Two uprights carry the cross beam of a small gantry. One part must serve both sides, turned half round; 80 a year.

Datum: the foot, on the centreline of the face against the base. The base offers M6 threads 26 mm either side of centre at heights 20 and 95 mm, and 6 mm dowels on centre at 10 and 105 mm, standing out 6 mm. On one side, cables enter through a 24 mm hole at 57 mm and climb inside to the beam. The base ends at 118 mm.

On top, at 385 mm, sits a block 35 mm wide and 100 mm deep. Two M6 screws come down through it on the centreline, 41 mm either side of centre. It also has a hole for a 6 mm dowel, 10.5 mm outward and 42.5 mm along the depth from the block's middle, at the rear on the right and the front on the left. On the right this hole is a slot, 2 mm longer across the block's width; both are 7 mm deep.

Each upright takes 63 N sideways at 432 mm. Sway should stay below 0.1 mm.

Cables have to pass inside and screws must enter the top end, which points to a hollow section with its own screw ports. A 6063 extrusion gives both; it is sawn to 385 mm and drilled.

The section is 35 x 100 mm with 5 mm walls. Treated as a cantilever above the base, 63 N on 314 mm bends it by FL³/3EI = 0.04 mm, with I about 240,000 mm⁴. Each narrow wall thickens round a port, tapped M6 for 16 mm at the top. The solid corner beside a port holds the top dowel.

The base screws pass 6.6 mm holes in the inner wall. Opposite them, 11 mm holes in the outer wall let head and key through.

The lower dowel finds a round hole and the upper one a slot 2 mm longer than it is wide, so small errors in height cannot jam the joint. Every upright gets the 24 mm cable hole, which keeps left and right the same.

The part in CadQuery (millimetres):

```python
"""Column. Stands against the base with its -x face, on one dowel in a hole and one in a slot; the bolts are reached through its outer wall.
The origin lies at the foot in the middle of the section, 17.5 mm outward from the brief's datum; COLUMN_TOP and the heights ending in _Z count from 20 mm below the foot."""

import math
import cadquery as cq

G18 = 9.73
UNF78 = 22.23  # 7/8-14 UNF; this part has no such thread
TAP_DRILL = {3: 2.5, 4: 3.3, 5: 4.2, 6: 5, 8: 6.8, 12: 11, G18: 8.8, UNF78: 20.5}
CLEAR = {3: 3.4, 4: 4.5, 5: 5.5, 6: 6.6, 8: 9}
COUNTERBORE = {3: (6.5, 3.3), 4: (8, 4.3), 5: (10, 5.3), 6: (11, 6.5), 8: (15, 9)}
DRILL_POINT = 118
LEAD_IN = 0.5
REAM_STOCK, REAM_ROOM = 0.2, 0.5  # a reamed hole is drilled so much smaller and, if blind, so much deeper
DOWEL = (6, 16, 6)
DOWEL_FIT = 0.02  # a hole is reamed so much under to grip a dowel, and so much over to slip on it


def both(size):
    return (-size, size)


COLUMN_W, COLUMN_D, COLUMN_WALL, COLUMN_FOOT, COLUMN_TOP = 35, 100, 5, 20, 405
COLUMN_PORT, COLUMN_BOLT_Y, COLUMN_BOLT_Z = 41, 26, (40, 115)
COLUMN_DOWEL_Z, COLUMN_TOP_DOWEL = (30, 125), (10.5, 42.5)
DUCT_D, DUCT_Z = 24, 77


def column_cavity(long):
    """The hollow of the section, with a screw port in each narrow wall and one solid corner for a dowel."""
    half, deep, boss = COLUMN_W / 2 - COLUMN_WALL, COLUMN_D / 2 - COLUMN_WALL, COLUMN_PORT - 6
    corners = [
        (half, boss), (-6, boss), (-6, deep), (-half, deep), (-half, -deep),
        (-6, -deep), (-6, -boss), (6, -boss), (6, -deep), (half, -deep),
    ]
    return (
        cq.Workplane("XY")
        .polyline(corners).close().extrude(long)
        .edges("|Z").filter(lambda e: abs(e.Center().x) > half - 1).fillet(2)
        .edges("|Z").filter(lambda e: abs(e.Center().x) < 7 and abs(e.Center().y) > deep - 1).fillet(1)
        .edges("|Z").filter(lambda e: abs(e.Center().x) < 7 and abs(e.Center().y) < boss + 1).fillet(5)
    )


long, slip = COLUMN_TOP - COLUMN_FOOT, DOWEL[0] + DOWEL_FIT
lower, upper = [z - COLUMN_FOOT for z in COLUMN_DOWEL_Z]
ports = [(0, y) for y in both(COLUMN_PORT)]
bolts = [(y, z - COLUMN_FOOT) for y in both(COLUMN_BOLT_Y) for z in COLUMN_BOLT_Z]

column = (
    cq.Workplane("XY")
    .rect(COLUMN_W, COLUMN_D).extrude(long)
    .edges("|Z").fillet(3)
    .cut(column_cavity(long))
)

# screw ports
column = column.cut(cq.Workplane("XY").pushPoints(ports).circle(TAP_DRILL[6] / 2).extrude(long))
column = column.cut(cq.Workplane("XY", origin=(0, 0, long)).pushPoints(ports).circle(6 / 2).extrude(-16))

# bolts and duct
column = column.cut(cq.Workplane("YZ").pushPoints(bolts).circle(CLEAR[6] / 2).extrude(-COLUMN_W))
column = column.cut(cq.Workplane("YZ").pushPoints(bolts).circle(COUNTERBORE[6][0] / 2).extrude(COLUMN_W))
column = column.cut(cq.Workplane("YZ").center(0, DUCT_Z - COLUMN_FOOT).circle(DUCT_D / 2).extrude(-COLUMN_W))

# dowel hole, with a lead-in, and dowel slot
dowel_hole = (
    cq.Workplane("XY", origin=(-COLUMN_W / 2, 0, lower))
    .polyline([(0, 0), (0, slip / 2 + LEAD_IN), (LEAD_IN, slip / 2), (COLUMN_WALL, slip / 2), (COLUMN_WALL, 0)])
    .close()
    .revolve(360, (0, 0), (1, 0))
)
dowel_slot = (
    cq.Workplane("YZ", origin=(-COLUMN_W / 2, 0, upper))
    .placeSketch(cq.Sketch().rect(slip, slip + 2).vertices().fillet(3))
    .extrude(COLUMN_W / 2)
)
column = column.cut(dowel_hole).cut(dowel_slot)

# blind reamed hole that the top dowel is pressed into
dowel_d, dowel_long, proud = DOWEL
grip = (dowel_d - DOWEL_FIT) / 2
deep = dowel_long - proud + 1
drill = round(dowel_d - DOWEL_FIT - REAM_STOCK, 1) / 2
tip = drill / math.tan(math.radians(DRILL_POINT / 2))
top_dowel_hole = (
    cq.Workplane("XZ", origin=(*COLUMN_TOP_DOWEL, long))
    .polyline([
        (0, 0),
        (grip + LEAD_IN, 0),
        (grip, -LEAD_IN),
        (grip, -deep),
        (drill, -deep),
        (drill, -deep - REAM_ROOM),
        (0, -deep - REAM_ROOM - tip),
    ])
    .close()
    .revolve(360, (0, 0), (0, 1))
)
column = column.cut(top_dowel_hole)

result = column
```
